- Keeps the front edge of a vehicle's sheet-metal hood straight where it hangs free above a sensor slot.
- The hood there is flat sheet, 1.5 mm thick, from y -370 to +400 about the centreline. Its free edge is 228 mm above the floor.
- Behind the sheet, a strip for the hatch begins 254 mm above the floor.
- A lidar's head stands 23.5 mm behind the sheet's inner face, in the middle, and reaches up to 236 mm. Its view below 228 mm must stay open.
- People lean on the edge or grip it: allow 200 N, in or out.
- Indoors, coated together with the hood.
- Yearly need: 100.

A bare 1.5 mm edge gives way under a hand, and the space behind it is 26 mm high and 23.5 mm deep. A 20 mm square tube fits, with 6 mm left to the hatch's strip and 3.5 mm to the lidar's head. Its underside sits level with the hood's edge, so it takes nothing from the view.

With a 2 mm wall and rounded corners the tube's second moment of area is about 6,900 mm⁴. Over 740 mm, 200 N in the middle bends it 1.2 mm, even if the ends are only propped.

It is S235, so it welds to the hood and takes the same coating. The saw does all the work: square ends and no holes. At 740 mm long it spans y -370 to +370, the flat part that lies evenly about the middle, and stops before the corner begins.

The part in FreeCAD (millimetres):

```python
"""Hood brace, drawn upright: z runs along the tube, from its end at y -370 on the vehicle."""

import FreeCAD as App
import Part
from FreeCAD import Vector

BRACE, BRACE_WALL, BRACE_L = 20, 2, 740  # behind the hood's free edge over the lidar
TUBE_ROUND = 2


def rounded_bar(size, length, radius):
    """Square bar on the z axis with round corners."""
    bar = Part.makeBox(size, size, length, Vector(-size / 2, -size / 2, 0))
    corners = [e for e in bar.Edges if e.BoundBox.ZLength > length / 2]
    return bar.makeFillet(radius, corners)


def square_tube(length, wall, size):
    outside = rounded_bar(size, length, wall + TUBE_ROUND)
    inside = rounded_bar(size - 2 * wall, length, TUBE_ROUND)
    return outside.cut(inside)


brace = square_tube(BRACE_L, BRACE_WALL, BRACE)

result = brace
Part.show(result)
```
